Before parts are placed, a circuit board is lined up by its tooling holes. This pin rises into one of them from below. Heights are from the top of the steel block that holds it.

- Holder: a 2 mm hole, 7 mm deep, whose centre is only 1.5 mm from the block's side. The pin must not stand out past that side.
- Tooling hole: 3 mm. The board's underside comes to rest at 10.5 mm, and boards are 0.6 to 2 mm thick.
- The board may arrive slightly out of place and has to be guided on.
- Side push from the board: up to 5 N.
- Tools pass close above, so it should end within 2 mm of the thickest board's top.
- Clean indoor air. 600 a year.

A 3 mm hole with 0.1 mm of play asks for a 2.9 mm pin. Standing 1.5 mm from the block's side, it stays 0.05 mm inside that face.

The pin steps down to fit the holder: a 1.96 mm shank, 6 mm long, bonded into the 2 mm hole. The step rests on the block and sets the height.

The full diameter runs to 12.1 mm, the top of a 1.6 mm board, so every board sits on a straight part, a 2 mm one with its lower 1.6 mm. Above that it tapers to 1.45 mm at 13.5 mm. This leads in a board that is up to 0.7 mm out, and ends 1 mm above the thickest one.

The weak point is the shank at the block's top. With 5 N at the middle of the 1.6 mm that bears on the thickest board, 11.3 mm up, and a section modulus of 0.74 mm³, it sees 76 MPa. Stainless 303 takes that and doesn't rust. I turn both ends from ground bar.

CAD program (build123d, mm):

```python
"""Locating pin."""

from build123d import *

TOOLING_HOLE = (3, 5)
PIN_SLIDE = (12, 14, 43)
PIN_SHANK = (2, 6)
PIN_PLAY = 0.1
PIN_H = 53.5
BOND = 0.02  # the gap on each side of the shank, filled with retaining compound
ADD = Mode.ADD


def outline(*corners):
    """A closed section through corners (u, v), or (u, v, radius) where they are rounded."""
    with BuildSketch() as section:
        Polygon(*[c[:2] for c in corners], align=None)
        for u, v, radius in (c for c in corners if len(c) == 3):
            fillet(section.vertices().sort_by_distance((u, v, 0))[0], radius)
    return section.sketch


def turned(*corners, mode=ADD):
    """Revolves a half section of (diameter, z) about the z axis."""
    revolve(Plane.XZ * outline(*[(d / 2, *rest) for d, *rest in corners]), Axis.Z, mode=mode)


d, shank, deep, board = TOOLING_HOLE[0] - PIN_PLAY, PIN_SHANK[0] - 2 * BOND, PIN_SHANK[1], PIN_H - PIN_SLIDE[2]
with BuildPart() as p:
    turned((0, -deep), (shank - 0.6, -deep), (shank, 0.3 - deep), (shank, 0), (d, 0), (d, board + 1.6), (d / 2, board + 3), (0, board + 3))

result = p.part
```
